Two identical halves meet end to end and close the magnetic path of a 3 kW transformer. Design one half.

- Duty: 53.5 V across 3 secondary turns at 150 kHz; peak flux at most 0.2 T.
- Magnetising inductance about 140 µH, seen from the 22-turn primary.
- Coil former: bore 15.4 mm, cheeks 32.1 mm across, 31.8 mm long overall. It slides in from the open end of each half.
- The former's shelf supports the core 7.4 mm below the coil axis.
- Screw heads of a neighbouring heat sink stand 22.7 mm from the axis on one side.
- Air at up to 65 °C blows over it.
- Each transformer takes two and each product holds two transformers, so 8,000 halves a year.

At 150 kHz ferrite keeps core loss low, and manganese-zinc suits this frequency. It is pressed along its legs and fired, so every section is straight in that direction.

The middle leg is round, 14.7 mm across, and slides into the 15.4 mm bore. Its 170 mm² give 53.5 / (4 x 150,000 x 3 x 170 mm²) = 0.175 T. The two outer legs together have about 175 mm², so the flux does not crowd there.

The window is 33.3 mm across and 16.5 mm deep, which leaves 0.6 mm round the former and at each end. The body is 44 mm wide, 0.7 mm short of the screw heads, and 14.8 mm thick, so its underside meets the shelf 7.4 mm below the axis.

The inductance needs an air gap. 0.8 mm gives about 130 µH by the leg's area alone, and the field spreading round the gap brings it near 140 µH. Each middle leg is ground 0.4 mm short, so both halves stay identical, while the outer legs are ground flat to meet.

The part in CadQuery (millimetres):

```python
"""Transformer core. One half of an ETD 44 pair, its ground face at y = 0; stock is what grinding takes off the legs."""

import cadquery as cq

ETD_W, ETD_HALF, ETD_LEG, ETD_WINDOW, ETD_WINDOW_L = 44, 22.3, 14.8, 33.3, 16.5  # ETD 44
AIR_GAP = 0.8  # between the middle legs, for 140 uH of magnetising inductance

stock = 0

window_floor = cq.Workplane("XZ", origin=(0, ETD_WINDOW_L, 0))
window = window_floor.circle(ETD_WINDOW / 2).extrude(ETD_HALF)
middle_leg = window_floor.circle((ETD_LEG - 0.1) / 2).extrude(ETD_WINDOW_L - AIR_GAP / 2 + stock)

core = (
    cq.Workplane("XZ", origin=(0, ETD_HALF, 0))
    .rect(ETD_W, ETD_LEG)
    .extrude(ETD_HALF + stock)
    .cut(window)
    .union(middle_leg)
)

result = core
```
